- Closes a cord chute that bends from level to vertical; pulled off by hand with 10 to 40 N, outward and upward at 45°.
- Datum: the bend's axis, y outward, z up, mm. The chute runs from straight above the axis round to horizontal, then down to z −61, leaning out 0.5°.
- Chute floor: radius 40. Keep 60 clear above it at the middle.
- Seat: a rim on each wall, top at radius 85.5, 7 high. Outer faces are 116 apart at 60° round the bend and taper 1° a side toward both ends.
- Each rim has a 9 mm gap at 45°, open from 54.2 off centre. Its ends, with tips at y 10 and z −41, are springs 35 long that can bend 2 inward; they are rigid PVC, about 2.8 thick at the root and 2 at the tip.
- Room: radius 125.
- Indoors, 0–50 °C, self-extinguishing.
- 12,000 a year.

The rims already have springs, so the cover can be one stiff moulding with no spring of its own. I make it in rigid PVC, 2.2 mm thick, which puts itself out.

The crown stands at radius 110, leaving 68 mm over the floor. Across the chute it is domed, which stiffens the thin shell. Flat shoulders rest on the rims, and lips reach 13 mm down outside them.

Four barbs, 6 mm from the spring tips, catch by 0.7 mm and keep each spring bent by 0.2 mm, so the cover is drawn onto its seat. Their holding faces slope at 55 degrees and let a firm pull free them; I estimate 14 to 29 N, to be tested. Paired ribs, 8.6 mm over their outer faces, enter each 9 mm gap and stop the cover from sliding round the bend.

In the mould the bend lies tilted by 45 degrees, so both ends draw. A 2.2 mm window in the shoulder lets steel reach each barb.

The part in FreeCAD (millimetres):

```python
"""Cover. Its origin lies on the bend's axis."""

from math import asin, atan2, cos, degrees, radians, sin, sqrt, tan
import FreeCAD as App
import Part
from FreeCAD import Vector

draft = 0.5  # walls and chute lean by it
slope = tan(radians(draft))
bend_r = 40  # of the chute's floor
bend_y, bend_z = bend_r, 61  # the bend's axis, counted from a point 40 behind it at the outlet's height; so are rim_y and rim_z, but the solid is drawn from the axis itself
edge_r = 85.5  # the side walls' edge, about that axis
edge_break = 0.6  # radius of the lips' lower edges
rim_w = 116
rim_h = 7
rim_y = 50
rim_z = 20
rim_peak, rim_taper = 60, 1  # it is widest so far round the bend, and tapers to both ends for draft
key_gap, key_x = 9, 54.2  # a gap in each rim keys the cover, so that it cannot slide round the bend
far = 250  # length of trimming bodies
cover_w, cover_t = 121, 2.2
crown_r, dome_r, lip_r = 110, 73, 72.5
lip_draft, lip_end_r, shoulder_r, crease_r = 1, 3, 3, 1
barb_catch, barb_preload, barb_hold, barb_land, barb_lead = 0.7, 0.2, 55, 0.3, 4.5
barb_w, barb_inset = 3.5, 6  # each barb lies so far from the tip of its tongue, the rim's spring end
barb_r = edge_r - rim_h
land_r = barb_r - barb_catch / tan(radians(barb_hold))


def turn(angle):
    """A turn about the bend's axis."""
    return App.Placement(Vector(0, 0, 0), App.Rotation(Vector(1, 0, 0), angle))


def moved(shape, place):
    """A copy of a shape, carried by a placement."""
    shape = shape.copy()
    shape.Placement = place * shape.Placement
    return shape


def mirrored(shape):
    """The shape's twin on the other side of the chute."""
    return shape.mirror(Vector(0, 0, 0), Vector(1, 0, 0))


def nearest_edge(solid, point):
    """The edge whose middle lies nearest to a point."""
    return min(solid.Edges, key=lambda edge: (edge.CenterOfMass - point).Length)


barb_places = [
    turn(-degrees(asin((rim_y + barb_inset - bend_y) / barb_r))),
    turn(draft - 90) * App.Placement(Vector(0, bend_z - rim_z - barb_inset, 0), App.Rotation()),
]
key_t, key_play, key_lead = 1.3, 0.2, 2  # two ribs inside each lip run in the rim's gap
window_w = 2.2  # a slot in the shoulder lets the mould's steel reach each barb
cover_way = (0, 1, 1)  # the cover leaves the body, and its mould, this way
key_place = turn(-degrees(atan2(*cover_way[1:])))


def arc(x, y, radius, start, end):
    """An arc about a point, from one angle to another."""
    angles = [radians(a) for a in (start, (start + end) / 2, end)]
    return Part.Arc(*[Vector(x + radius * cos(a), y + radius * sin(a), 0) for a in angles])


def half_outline(depth, outer):
    """One side of the cover's outline across the chute, a depth under its outer face: crease, shoulder and lip."""
    half, shoulder = cover_w / 2 - depth, edge_r + cover_t - depth
    lean = radians(lip_draft)

    dome, dome_y = dome_r - depth, crown_r - dome_r
    crease_y = shoulder + crease_r
    crease_x = sqrt((dome + crease_r) ** 2 - (crease_y - dome_y) ** 2)
    steepness = degrees(atan2(crease_y - dome_y, crease_x))
    crease = arc(crease_x, crease_y, crease_r, 180 + steepness, 270)

    corner_r = shoulder_r - depth
    corner_x = half + corner_r * tan(lean) - corner_r / cos(lean)
    corner = arc(corner_x, shoulder - corner_r, corner_r, 90, lip_draft)

    foot_y = lip_r + edge_break
    foot_x = half + (shoulder - foot_y) * tan(lean)
    if outer:
        foot = arc(foot_x - edge_break / cos(lean), foot_y, edge_break, lip_draft, -90)
    else:
        foot = arc(foot_x + edge_break / cos(lean), foot_y, edge_break, 180 + lip_draft, 270)

    return [
        crease,
        Part.LineSegment(crease.EndPoint, corner.StartPoint),
        corner,
        Part.LineSegment(corner.EndPoint, foot.StartPoint),
        foot,
    ]


def dome_arc(start, depth):
    """The dome's arc, from a point over the crown to the other side."""
    return Part.Arc(start, Vector(0, crown_r - depth, 0), Vector(-start.x, start.y, 0)).toShape()


def cover_section():
    """The cover's section across the chute: dome, shoulders and lips."""
    outer, inner = half_outline(0, True), half_outline(cover_t, False)
    lip_end = Part.LineSegment(outer[-1].EndPoint, inner[-1].EndPoint)
    side = [curve.toShape() for curve in outer + [lip_end] + inner[::-1]]
    other_side = [mirrored(edge) for edge in side[::-1]]
    outer_dome = dome_arc(outer[0].StartPoint, 0)
    inner_dome = dome_arc(inner[0].StartPoint, cover_t)
    return Part.Face(Part.Wire(side + [inner_dome] + other_side + [outer_dome]))


def along_chute(section):
    """A section carried from the crest round the bend and down to the outlet."""
    crest = moved(section, turn(90))
    bend = crest.revolve(Vector(0, 0, 0), Vector(-1, 0, 0), 90 - draft)
    leg = moved(section, turn(draft)).extrude(Vector(0, slope, -1).normalize() * bend_z)
    return bend.fuse(leg)


def cover_side(inner):
    """The cover as seen from the side, from a radius outward. The lips' ends are rounded."""
    c, s = cos(radians(draft)), sin(radians(draft))
    near, away = [(r * c + bend_z * s, r * s - bend_z * c) for r in (inner, far)]
    middle = radians((90 + draft) / 2)
    x = -far / 2
    start = Vector(x, *near)
    bend_end = Vector(x, inner * c, inner * s)
    crest = Vector(x, 0, inner)
    bend = Part.Arc(bend_end, Vector(x, inner * cos(middle), inner * sin(middle)), crest)
    rest = Part.makePolygon([crest, Vector(x, 0, far), Vector(x, far, far), Vector(x, *away), start])
    wire = Part.Wire([Part.LineSegment(start, bend_end).toShape(), bend.toShape()] + rest.Edges)
    body = Part.Face(wire).extrude(Vector(far, 0, 0))
    ends = [nearest_edge(body, Vector(0, 0, inner)), nearest_edge(body, Vector(0, *near))]
    return body.makeFillet(lip_end_r, ends)


def barb_box(place, x, width, height):
    """A box as wide as a barb, standing along the cover's way off."""
    box = Part.makeBox(width, barb_w, height, Vector(x - width / 2, -barb_w / 2, -height / 2))
    origin = place.multVec(Vector(0, 0, barb_r))
    return moved(box, App.Placement(origin, key_place.Rotation))


def barbs(place):
    """A barb inside each lip. Its sloping face keeps the tongue a little bent, which draws the cover onto the rim; a firm pull frees it."""
    from_widest = edge_r - (turn(rim_peak) * place).multVec(Vector(0, 0, barb_r)).z
    tongue_x = rim_w / 2 - from_widest * tan(radians(rim_taper)) - barb_preload
    root, tip = rim_w / 2 + 1, tongue_x - barb_catch
    root_top = barb_r + (root - tongue_x) / tan(radians(barb_hold))
    outline = [(root, root_top), (tip, land_r), (tip, land_r - barb_land), (root, land_r - barb_land - barb_lead)]
    points = [Vector(x, -3 * barb_w, z) for x, z in outline]
    bar = Part.Face(Part.makePolygon(points + points[:1])).extrude(Vector(0, 6 * barb_w, 0))
    barb = moved(bar, place).common(barb_box(place, 0, far, far))
    return [barb, mirrored(barb)]


def keys():
    """The ribs inside the lips, standing along z. Their lower ends are bevelled as a lead-in."""
    inner, outer = key_x + 2 * key_play, (cover_w - cover_t) / 2
    foot, top = lip_r + 1, edge_r + cover_t / 4
    narrowing = (top - foot) * slope
    rib = Part.makeWedge(
        inner + narrowing, foot, narrowing - key_t / 2, -key_t / 2, inner,
        outer - narrowing, top, key_t / 2 - narrowing, key_t / 2, outer,
    )
    rib = rib.makeChamfer(key_lead, [nearest_edge(rib, Vector(inner + narrowing, foot, 0))])
    y = (key_gap - 2 * key_play - key_t) / 2
    places = [App.Placement(Vector(0, side * y, 0), turn(90).Rotation) for side in (-1, 1)]
    return [moved(key, place) for key in (rib, mirrored(rib)) for place in places]


cover = along_chute(cover_section()).common(cover_side(lip_r))
cover = cover.multiFuse([moved(key, key_place) for key in keys()])
window_x = (cover_w - 2 * cover_t - window_w) / 2
for place in barb_places:
    for x in (-window_x, window_x):
        cover = cover.cut(barb_box(place, x, window_w, 6 * rim_h))
    cover = cover.multiFuse(barbs(place))

result = cover.removeSplitter()
Part.show(result)
```
